An electrical cabinet stands beside a machine that fills alcohol and oils. Its lid must keep spills out, and this part seals the joint.

Datum: the rim's front left corner.
- The rim is flat, 458 mm long and 380 mm deep outside, and 18 mm wide all round. It is made of separate flanges with 0.2 mm gaps between them.
- The lid is thin sheet and flexes a little between its screws. Its left edge lies 2 mm inside the rim's edge and its front edge is flush with the rim's; at the rear and right it overhangs by 12 mm and is turned down.
- Ten M4 screws pass through, all 10 mm in from the edge: at 41, 225 and 409 mm along front and rear, and at 125 and 255 mm along both sides.
- Closed, the gap between rim and lid is 2 mm.
- It must stay with the lid when that is lifted off, and last through repeated opening.
- Nothing should show at the edge.
- 60 a year.

A thin lid and a rim with small gaps need something soft that fills unevenness at low pressure. Closed-cell neoprene (CR) foam does that, doesn't soak up spills, and stands alcohol and splashes of oil; EPDM would swell in mineral oil. At 3 mm free and 2 mm closed, it is squeezed by a third.

I cut it as one closed frame, because strips would leave a possible leak at each corner. The frame is 452 x 376 mm outside. At the front, rear and right it starts 2 mm inside the rim's edge, so it stays back under the lid. At the left the lid's own edge lies 2 mm inside the rim's, and foam that started there would end flush with it and show. That side therefore starts 4 mm inside the rim's edge, and is 14 mm wide with 3.5 mm of foam outside its screw holes. The other three sides are 16 mm wide, and all four end level with the rim's inner edge.

The screws run along the middle of that width. Their 5 mm holes leave 5.5 mm of foam on each side, but 3.5 mm outside those at the left, so the seal continues around them.

The sheet has an adhesive back and sticks to the lid. Cutting needs only a knife tool or a simple die, which suits this quantity.

The part in build123d (millimetres):

```python
"""Lid gasket. A closed frame, drawn at its free thickness.

The rim's front left corner is at x -188, y -190; the gasket's underside, which meets the rim, is at z 0.
"""

import math
from collections import namedtuple
from build123d import *

PX = (1, 0, 0)
PY = (0, 1, 0)
UP = (0, 0, 1)
BOTH = (-1, 1)
CABINET_X, CABINET_Y, CABINET_Z, KNEE_Z, SLOPE = (-355, 185), (260, 640), (115, 260), 178, 45
FLANGE_W = 18
RIDGE_X = CABINET_X[0] + (CABINET_Z[1] - KNEE_Z) / math.tan(math.radians(SLOPE))
LID_SCREW_X, LID_SCREW_Y, LID_SCREW_IN, LID_IN = (-232, -48, 136), (385, 515), 10, 2
GASKET_T = 3
GASKET_LEFT_IN = 4  # the lid's left edge lies LID_IN inside the rim's, and the foam stays back under it
PITCH = {3: 0.5, 4: 0.7, 5: 0.8, 6: 1, 8: 1.25, 30: 2}
POINT = math.tan(math.radians(31))
Holes = namedtuple("Holes", "places way d depth thread blind sink seat seat_d ream", defaults=(0, False, 0, 0, 0, False))


def plain(d, places, way, depth):
    return Holes(places, way, d, depth)


def pilot(h):
    """The diameter and depth that a hole is drilled to."""
    return (round(h.d) - 0.2, h.depth + 1) if h.ream else (h.d, h.depth + 3 * PITCH.get(h.thread, 0))


def facing(point, way, along=None):
    """A place whose z axis points that way."""
    return Plane(point, x_dir=along or (PY if abs(way[0]) == 1 else PX), z_dir=way).location


def turned(*steps):
    """The half section of a round piece, as (diameter, z) corners."""
    with BuildSketch(Plane.XZ) as section:
        with BuildLine():
            Polyline([(d / 2, z) for d, z in steps], close=True)
        make_face()
    return section.sketch


def hole_tool(h):
    d = h.thread or h.d
    mouth = [(h.sink, 0), (d, (h.sink - d) / 2)] if h.sink else [(h.seat_d, 0), (h.seat_d, h.seat), (d, h.seat)] if h.seat else [(d, 0)]
    core, drilled = pilot(h)
    floor = [(core, h.depth), (core, drilled), (0, drilled + core / 2 * POINT)] if h.blind else [(0, h.depth)]
    with BuildPart() as tool:
        revolve(turned((0, 0), *mouth, (d, h.depth), *floor), Axis.Z)
    return tool.part


def drill(*groups):
    """Cuts these holes in the piece that is being built."""
    for h in groups:
        tool = hole_tool(h)
        with Locations([facing(p, h.way) for p in h.places]):
            add(tool, mode=Mode.SUBTRACT)


HOME = Vector(sum(CABINET_X) / 2, sum(CABINET_Y) / 2, CABINET_Z[0])
CABINET_HALF = ((CABINET_X[1] - CABINET_X[0]) / 2, (CABINET_Y[1] - CABINET_Y[0]) / 2)
RIDGE = RIDGE_X - HOME.X


def homed(points):
    return [tuple(Vector(p) - HOME) for p in points]


LID_SCREWS = {s: [(x, CABINET_Y[s > 0] - s * LID_SCREW_IN) for x in LID_SCREW_X] for s in BOTH}
LID_SCREWS[0] = [(x, y) for x in (RIDGE_X + LID_SCREW_IN, CABINET_X[1] - LID_SCREW_IN) for y in LID_SCREW_Y]  # along the left and right sides
LID_SCREW_AT = [p for places in LID_SCREWS.values() for p in places]
LID_HOLES = plain(5, homed([(*p, HOME.Z) for p in LID_SCREW_AT]), UP, GASKET_T)

x, y = CABINET_HALF
with BuildPart() as gasket:
    with BuildSketch():
        with Locations(((RIDGE + GASKET_LEFT_IN + x - LID_IN) / 2, 0)):
            RectangleRounded(x - RIDGE - GASKET_LEFT_IN - LID_IN, 2 * (y - LID_IN), 2)
        with Locations(((RIDGE + x) / 2, 0)):
            RectangleRounded(x - RIDGE - 2 * FLANGE_W, 2 * (y - FLANGE_W), 2, mode=Mode.SUBTRACT)
    extrude(amount=GASKET_T)
    drill(LID_HOLES)

result = gasket.part
```
